Each track wheel of a slope mower turns on an axle that stands still between two steel cheeks. Take the wheel's middle plane as datum.

- The cheeks' inner faces lie 33 mm to each side, with 13 mm holes or slots at the axle.
- Two bearings of 20 mm bore, each 14 mm wide, sit side by side about the datum. Their inner rings are 28.6 mm across.
- On one side a loose sleeve of 18 mm and a 1 mm shim, both 20 mm in bore, fill the space from bearing to cheek. On the other side nothing does.
- The inner rings must be clamped so that they cannot creep.
- Radial load 3 kN, shared by the two bearings.
- Wheel and axle slide in between the cheeks as one unit, and come out the same way.
- Wet and muddy. 2,400 a year.

Since the unit must slide in between the cheeks, nothing can stick out at the ends. The axle is therefore tapped M12 at both ends, and bolts come in through the cheeks.

A 27 mm collar, 19 mm long, fills the empty side and stops the inner rings without touching the seals. The journal is 20 mm. It ends 1.5 mm short of the other cheek, so the bolt there squeezes sleeve, shim and both inner rings against the collar. A full-length journal would meet the cheek first and leave the rings loose.

Half of 3 kN acts 26 mm from a cheek: 1,500 × 26 = 39 N m. Even on the journal bored out to 12 mm, with a section modulus of 684 mm³, that is 57 MPa. Free-cutting steel is enough and suits turning from the bar. The threads are 22 mm deep, and the axle is zinc plated.

The part in CadQuery (millimetres):

```python
"""Wheel axle."""

import math
import cadquery as cq

UNF = 9.525  # 3/8-24 UNF, not used on this axle
PITCH = {3: 0.5, 4: 0.7, 5: 0.8, 6: 1, 8: 1.25, UNF: 1.058, 10: 1.5, 12: 1.75}
BEARINGS = {6003: (17, 22.8, 35, 10), 6204: (20, 28.6, 47, 14), 6205: (25, 33.6, 52, 15), 6301: (12, 19.5, 37, 12)}  # bore, inner ring, outside, width
BEAM_GAP = 66
AXLE_COLLAR_D = 27
AXLE_THREAD_L = 22
AXLE_DRILL_L = 28


def turned(profile):
    """A solid of revolution about z through points (radius, z)."""
    return cq.Workplane("XZ").polyline(profile).close().revolve(360, (0, 0, 0), (0, 1, 0))


def tapped(size, thread, depth, point=140):
    """A blind thread from z = 0 downward, and the core hole beyond it."""
    core = (size - PITCH[size]) / 2
    return turned([(0, 0), (size / 2, 0), (size / 2, -thread), (core, -thread), (core, -depth), (0, -depth - core / math.tan(math.radians(point / 2)))])


def axle_profile():  # short, so that the bolts clamp the spacer, the shim and the inner rings
    bore, _, _, width = BEARINGS[6204]
    r, collar, end = bore / 2 - 0.005, AXLE_COLLAR_D / 2, BEAM_GAP / 2
    return [(0, -end), (collar - 0.5, -end), (collar, -end + 0.5), (collar, -width), (r, -width), (r, end - 2.5), (r - 1, end - 1.5), (0, end - 1.5)]


profile = axle_profile()
thread = tapped(12, AXLE_THREAD_L, AXLE_DRILL_L)
axle = (
    turned(profile)
    .cut(thread.translate((0, 0, profile[-1][1])))
    .cut(thread.rotate((0, 0, 0), (1, 0, 0), 180).translate((0, 0, profile[0][1])))
)

result = axle
```
